A servo motor stands shaft down above a flat steel plate, with a belt pulley between them and a brake below. Heights are from the plate's top.

The motor has a 40 mm square flange 5 mm thick, a 30 mm pilot, four M4 × 12 screws on a 46 mm circle at 45°, and an 8 mm shaft 35 mm long. The shaft must enter the brake's hub, which lies from 5 to 13 mm below the datum. The pulley is 29.5 mm over its flanges and reaches from 1.5 to 20 mm; it is fixed to the shaft before the motor is fitted.

The endless belt runs from 3 to 13 mm height and leaves at 193.5°. It is 28.5 mm wide over the pulley and spreads by 3° on each side. It pulls with about 70 N at peak, besides its tension. Needed: 1,000 a year.

The mount is a bell over the pulley that keeps the motor square to the plate. Nearly all of it is round, so it is turned from 6061 bar, 54 mm across, and only the belt's way is milled.

At 23 mm high it lets the shaft reach 12 mm below the plate's top, which fills 7 of the brake hub's 8 mm. The 7 mm roof has a 30 mm bore for the pilot. The pulley passes through it with 0.25 mm to spare all round, so the motor goes in with its pulley on. Below the roof the bore widens to 35 mm, 3 mm clear of the belt.

The way for the belt is 33 mm wide and leaves 1.1 mm on each side where the belt spreads. It is open at the bottom, so the endless belt goes in before the plate closes it. Four M3 threads in the remaining wall hold the plate.

CAD program (build123d, mm):

```python
"""Lift motor mount."""

import functools
import math
from collections import namedtuple
from build123d import *

CUT = Mode.SUBTRACT
PITCH = {3: 0.5, 4: 0.7, 5: 0.8, 6: 1.0}  # ISO coarse threads
NORMAL = {"+X": (1, 0, 0), "-X": (-1, 0, 0), "+Y": (0, 1, 0), "-Y": (0, -1, 0), "+Z": (0, 0, 1), "-Z": (0, 0, -1)}
Holes = namedtuple("Holes", "kind d at side face depth through sink bore", defaults=(False, 0, None))


def polar(r, angle, centre=(0, 0)):
    return centre[0] + r * math.cos(math.radians(angle)), centre[1] + r * math.sin(math.radians(angle))


def circle_of(d, count, first=0, centre=(0, 0)):
    return [polar(d / 2, first + k * 360 / count, centre) for k in range(count)]


LEAD_IN = 0.5
MOTOR_PLATE_T = 5
Motor = namedtuple("Motor", "side body_d length flange_t pilot circle shaft_d shaft_l key_w key_depth key_l end_screw sockets")
ELBOW_MOTOR = Motor(40, 42, 88, 5, 30, 46, 8, 25, 3, 1.8, 12, 3, ((24, 0), (-24, 0)))
LIFT_MOTOR = Motor(40, 42, 68, 5, 30, 46, 8, 35, 0, 0, 0, 0, ELBOW_MOTOR.sockets)
LIFT_MOTOR_Z = 318
Belt = namedtuple("Belt", "pitch width teeth large small z")
LIFT_BELT = Belt(3, 10, 121, 42, 28, 303)
MOTOR_OFFSET = 30


def pitch_r(belt, teeth):
    return belt.pitch * teeth / (2 * math.pi)


def centres(belt):
    """The distance of the axes at which the belt is taut."""
    big, small, c = pitch_r(belt, belt.large), pitch_r(belt, belt.small), belt.pitch * belt.teeth / 2
    for _ in range(20):
        a = math.asin((big - small) / c)
        c = (belt.pitch * belt.teeth - big * (math.pi + 2 * a) - small * (math.pi - 2 * a)) / (2 * math.cos(a))
    return c


LIFT_ANGLE = math.degrees(math.asin(MOTOR_OFFSET / centres(LIFT_BELT)))
BRAKE_Z = 290
MOUNT_D, MOUNT_BORE, MOUNT_H, MOUNT_ROOF = 54, 35, LIFT_MOTOR_Z - BRAKE_Z - MOTOR_PLATE_T, 7
MOUNT_MOTOR_TAPS = Holes("tap", 4, circle_of(LIFT_MOTOR.circle, 4, 45), "+Z", MOUNT_H, 8.5)
MOUNT_TAPS = Holes("tap", 3, [polar(22.5, LIFT_ANGLE + a) for a in (-95, -28, 28, 95)], "-Z", 0, 6)


def prism(outline, low, high, mode=Mode.ADD, on=Plane.XY, draft=0):
    """An outline drawn at low and pulled to high; with draft it narrows on the way."""
    way = on.z_dir * math.copysign(1, high - low)
    for face in (on.offset(low).location * outline).faces():
        face = face if face.normal_at().dot(way) > 0 else -face
        extrude(face, amount=abs(high - low), dir=way, taper=draft, mode=mode)


def polygon(points, rounds=()):
    """A closed outline; rounds gives corners by their number and a radius."""
    with BuildSketch() as s:
        turn = sum(a[0] * b[1] - a[1] * b[0] for a, b in zip(points, [*points[1:], points[0]]))
        Polygon(*(points if turn > 0 else points[::-1]), align=None)
        for k, r in dict(rounds).items():
            fillet(s.vertices().sort_by_distance((*points[k], 0))[0], r)
    return s.sketch


def oblong(u0, u1, v0, v1, r=0):
    return polygon([(u0, v0), (u1, v0), (u1, v1), (u0, v1)], {k: r for k in range(4) if r})


def turned(points, mode=Mode.ADD, at=(0, 0), rounds=()):
    """A body of revolution about an upright axis, from (radius, z) corners."""
    section = Plane.XZ.shift_origin((0, 0, 0)).location * polygon(points, rounds)
    revolve(Pos(*at) * section, Axis((*at, 0), (0, 0, 1)), mode=mode)


def point_of(holes, place, out=0):
    """A hole's mouth, or a point so far outside it."""
    axis = "XYZ".index(holes.side[1])
    point = list(place)
    point.insert(axis, holes.face + out * NORMAL[holes.side][axis])
    return tuple(point)


def mouths(holes, out=0):
    """A place at each hole, with z pointing out of it."""
    return [Plane(point_of(holes, p, out), z_dir=NORMAL[holes.side]).location for p in holes.at]


def drilled(holes):
    """The diameter and full depth of the drill that starts these holes."""
    if holes.kind == "tap":
        return round(holes.d - PITCH[holes.d], 2), holes.depth + (0 if holes.through else 3 * PITCH[holes.d])
    if holes.kind == "ream":
        return round(holes.d - 0.2, 2), holes.depth + (0 if holes.through else 1)
    return holes.d, holes.depth


@functools.cache
def hole_body(holes):
    r, (drill_d, drill_depth) = holes.d / 2, drilled(holes)
    if holes.sink:
        mouth = [(holes.sink / 2, 0), (r, r - holes.sink / 2)]
    elif holes.bore:
        mouth = [(holes.bore[0] / 2, 0), (holes.bore[0] / 2, -holes.bore[1]), (r, -holes.bore[1])]
    else:
        mouth = [(r, 0)]
    if holes.through:
        end = [(r, -holes.depth - 0.5), (0, -holes.depth - 0.5)]
    else:
        step = [(drill_d / 2, -holes.depth), (drill_d / 2, -drill_depth)] if holes.kind != "drill" else []
        end = [(r, -holes.depth), *step, (0, -drill_depth - drill_d / 2 * math.tan(math.radians(20)))]
    with BuildPart() as body:
        turned([(0, 0.5), (mouth[0][0], 0.5), *mouth[bool(not holes.sink):], *end])
    return body.part


def drill(*sets):
    for holes in sets:
        add([place * hole_body(holes._replace(at=())) for place in mouths(holes)], mode=CUT)


MOUNT_PROFILE = [(MOUNT_BORE / 2, 0), (MOUNT_D / 2, 0), (MOUNT_D / 2, MOUNT_H), (LIFT_MOTOR.pilot / 2 + LEAD_IN, MOUNT_H), (LIFT_MOTOR.pilot / 2, MOUNT_H - LEAD_IN), (LIFT_MOTOR.pilot / 2, MOUNT_H - MOUNT_ROOF), (MOUNT_BORE / 2, MOUNT_H - MOUNT_ROOF)]
MOUNT_GAP = 33

with BuildPart() as mount:
    turned(MOUNT_PROFILE)
    prism(Rot(0, 0, LIFT_ANGLE) * oblong(-MOUNT_D, 0, -MOUNT_GAP / 2, MOUNT_GAP / 2), 0, MOUNT_H - MOUNT_ROOF, CUT)  # for the belt
    drill(MOUNT_MOTOR_TAPS, MOUNT_TAPS)

result = mount.part
```
